A gearmotor drives a track wheel through this gear, which runs in pool water. Datum is the end face of the motor shaft, outward positive.

The shaft is 8 mm in diameter, with a flat 3 mm from its centre over the last 11 mm and an M4 hole in its end. A plain bush of about 15.4 mm bore supports the gear from +5 to +11.6. Inward of that, a tube leaves 19.9 mm of diameter, and a seal housing ends at -12. The mating ring gear has 55 internal teeth, module 2, 20 degrees, profile shift 0.4. Its teeth reach from +12 to +31.5, and its axis lies 43 mm from ours.

The wheel must turn 4.58 times slower than the shaft. Torque is 0.7 N m at 126 rpm, with peaks of 1.45 N m. A screwdriver reaches in from outside only. Yearly need: 60,000.

55 / 4.58 gives 12 teeth, and module 2 then gives exactly the 43 mm between centres. Twelve teeth would be undercut without a profile shift of about 0.3, so the gear takes the ring's 0.4.

It is moulded in acetal, which runs wet against a plain bush. Nylon would swell and seize there. The teeth are 13.7 mm long. At the peak they carry 1.45 N m / 12 mm = 121 N, which is about 13 MPa at the root.

A 15 mm journal runs inward from the teeth through the bush and on to -11, so it surrounds the shaft and its flat over the full 11 mm. It stops 1 mm short of the seal housing. The draft gives the socket 0.02 mm of play at the shaft's end and 0.23 mm at its mouth, so it fits closely only near the end, where the screw clamps it. A 3 mm wall at the shaft's end takes the M4 screw, and the bore beyond it lets head and driver in. The gear is cored to 15 mm, so the wall under the teeth is under 3 mm and cools evenly. Teeth and bores are slightly drafted.

The model, in build123d:

```python
"""Drive pinion. z points outward from the middle of the track; the end face of the motor shaft, the brief's datum, lies at z = -33."""

import math
from build123d import *

Z = Vector(0, 0, 1)
CUT = Mode.SUBTRACT
WALL = 3
CLEAR = {2.9: 3.3, 3.5: 4, 4.2: 4.8, 3: 3.4, 4: 4.5}
TRACK_Y = 170
MODULE = 2
PINION_TEETH = 12
SHIFT = 0.4
BACKLASH = 0.3
GEAR_IN = -20.7
GEAR_OUT = -7
JOURNAL_D = 15
MOTOR_Y = 110.5
MOTOR_SHAFT = 26.5
SHAFT_D = 8
SHAFT_FLAT = 3
SHAFT_GRIP = 11


def slope(degrees):
    return math.tan(math.radians(degrees))


def polar(r, degrees, z=0):
    return Vector(r * math.cos(math.radians(degrees)), r * math.sin(math.radians(degrees)), z)


def pin(d, at, length, axis=Z, draft=1):
    """A round boss or hole, d across at its root, that narrows along the axis."""
    base = Plane(origin=at, z_dir=axis)
    return Solid.make_cone(d / 2, d / 2 - length * slope(draft), length, base) if draft else Solid.make_cylinder(d / 2, length, base)


def plan(z, x0, x1, y0, y1, r=0, r_front=None):
    """A rectangle at height z; its corners at x0 have radius r, those at x1 r_front."""
    if not r:
        return Wire.make_polygon([(x0, y0, z), (x1, y0, z), (x1, y1, z), (x0, y1, z)])
    q = r_front or r
    corners = [(Vector(x1 - q, y0 + q, z), q), (Vector(x1 - q, y1 - q, z), q), (Vector(x0 + r, y1 - r, z), r), (Vector(x0 + r, y0 + r, z), r)]
    arcs = [[c + polar(a, 90 * k + t) for t in (-90, -45, 0)] for k, (c, a) in enumerate(corners)]
    return Wire([e for a, b in zip(arcs, arcs[1:] + arcs[:1]) for e in (Edge.make_three_point_arc(*a), Edge.make_line(a[2], b[0]))])


def pad(x, y, z, r=0, draft=1):
    """A rib, pad or pocket over the ranges x and y that narrows from z[0] to z[1]."""
    (x0, x1), (y0, y1), d = sorted(x), sorted(y), abs(z[1] - z[0]) * slope(draft)
    return Solid.make_loft([plan(z[0], x0, x1, y0, y1, r), plan(z[1], x0 + d, x1 - d, y0 + d, y1 - d, r and max(r - d, 0.5))], True)


def about(middle, half):
    return middle - half, middle + half


def gear(z, teeth, root, tip, thinner):
    """An involute outline with a tooth on +x."""
    pitch_r, angle = MODULE * teeth / 2, math.radians(20)
    base, involute = pitch_r * math.cos(angle), lambda a: math.tan(a) - a
    thick = MODULE * (math.pi / 2 + 2 * SHIFT * math.tan(angle)) - thinner
    half = lambda r: math.degrees(thick / 2 / pitch_r + involute(angle) - involute(math.acos(min(base / r, 1))))
    low = max(root, base)
    radii, step, edges = (low, 0.55 * low + 0.45 * tip, tip), 360 / teeth, []
    for k in range(teeth):
        up, down = ([polar(r, k * step + way * half(r), z) for r in radii[::-way]] for way in (-1, 1))
        gap = [polar(root, k * step + half(low), z), polar(root, (k + 1) * step - half(low), z)]
        floor = [down[2], *gap, polar(low, (k + 1) * step - half(low), z)] if root < base else gap
        edges += [Edge.make_three_point_arc(*up), Edge.make_line(up[2], down[0]), Edge.make_three_point_arc(*down), *map(Edge.make_line, floor, floor[1:])]
    return Wire(edges)


def shaft_end(tip, play=0, draft=0):
    """The end of a motor shaft with its flat, or the socket for it."""
    return pin(SHAFT_D + play, (0, 0, tip), SHAFT_GRIP, -Z, -draft) - pad((SHAFT_FLAT + play / 2, SHAFT_D), about(0, SHAFT_D), (tip, tip - SHAFT_GRIP), draft=draft)


def pinion_blank(end):
    """Twelve teeth, cored from their outer end, on a journal that runs inward to z = end."""
    pitch_r, less = MODULE * PINION_TEETH / 2, (GEAR_OUT - GEAR_IN) * slope(0.6)
    root, tip = pitch_r - 1.7, pitch_r + 2.6
    with BuildPart() as pinion:
        add(Solid.make_loft([gear(GEAR_IN, PINION_TEETH, root, tip, BACKLASH / 2), gear(GEAR_OUT, PINION_TEETH, root - less, tip - less, BACKLASH / 2 + 2 * less)], True))
        add(pin(JOURNAL_D, (0, 0, GEAR_IN), GEAR_IN - end, -Z, 0.55))
        chamfer(pinion.edges().group_by(Axis.Z)[0], 0.5)
        add(pin(15, (0, 0, GEAR_OUT), GEAR_OUT - GEAR_IN - WALL, -Z), mode=CUT)
    return pinion.part


SHAFT_TIP = MOTOR_Y + MOTOR_SHAFT - TRACK_Y

with BuildPart() as pinion:
    add(pinion_blank(SHAFT_TIP - SHAFT_GRIP))
    add([shaft_end(SHAFT_TIP, 0.02, 0.55), pin(SHAFT_D + 1.2, (0, 0, SHAFT_TIP - SHAFT_GRIP), 0.8, Z, 45)], mode=CUT)
    add([pin(CLEAR[4], (0, 0, SHAFT_TIP), WALL, Z, 0), pin(9.2, (0, 0, SHAFT_TIP + WALL), 20, Z, -0.6)], mode=CUT)

result = pinion.part
```
